- Plain bearing and thrust face for the slow pivots of a felling head.
- Housing: a 60 mm bore, at least 40 deep, in a steel barrel 76 outside. The barrel's end face is the datum.
- Pin: hardened and ground, 49.75 or 49.85 diameter depending on the pivot.
- The next part's flat face stands 6.5 or more from the datum.
- A wiper seal, 57 outside diameter and 4 high, must sit at the outer end and keep dirt off the pin.
- Radial load up to 40 kN; swings of 60 to 90 degrees, a few times a minute.
- Grease arrives from inside the barrel or through the pin.
- Mud, water, resin and frost.
- Quantity: 1,200 a year.

Slow swings under high load, with grease and some dirt, suit phosphor bronze on a hardened pin. The bearing runs 37 mm along the pin, so 40 kN gives 40,000 / (50 × 37) = 22 MPa.

The body is 35 mm long and 60.08 mm in diameter, a press fit in the 60 mm bore. Pressing closes the inside by about 0.06 mm, so it is turned to 50.06 mm and ends at 50 mm. That leaves 0.15 to 0.25 mm for the pin.

A 72 mm flange, 6 mm thick, stops the bush at its depth and serves as the thrust washer, with at least 0.5 mm left to the next face. Its outer side is recessed 57 mm wide and 4 mm deep for the wiper, so the seal needs no housing of its own.

Seat and bore are turned from hollow bar in one chucking, which keeps them concentric. A long chamfer starts the press fit.

CAD program (CadQuery, mm):

```python
"""Bush. The flange, above z = 0, is the thrust washer and holds the wiper."""

import cadquery as cq

PRESS, BORE_CLOSE = 0.08, 0.06  # on a bush, and what its bore loses when it is pressed in
MAIN_PIN = 50
BUSH_D, BUSH_L, BUSH_FLANGE_D, BUSH_FLANGE = 60, 35, 72, 6
WIPER_D, WIPER_H = 57, 4


def half_section(*points):
    """Half of a turned piece's section, from (diameter, z)."""
    return cq.Workplane("XZ").polyline([(d / 2, z) for d, z in points]).close()


bore = MAIN_PIN + BORE_CLOSE
bush = half_section(
    (bore + 1, -BUSH_L),
    (BUSH_D + PRESS - 1, -BUSH_L),
    (BUSH_D + PRESS, 2 - BUSH_L),
    (BUSH_D + PRESS, 0),
    (BUSH_FLANGE_D, 0),
    (BUSH_FLANGE_D, BUSH_FLANGE - 0.5),
    (BUSH_FLANGE_D - 1, BUSH_FLANGE),
    (WIPER_D, BUSH_FLANGE),
    (WIPER_D, BUSH_FLANGE - WIPER_H),
    (bore + 1, BUSH_FLANGE - WIPER_H),
    (bore, BUSH_FLANGE - WIPER_H - 0.5),
    (bore, 0.5 - BUSH_L),
).revolve(360, (0, 0, 0), (0, 1, 0))

result = bush
```
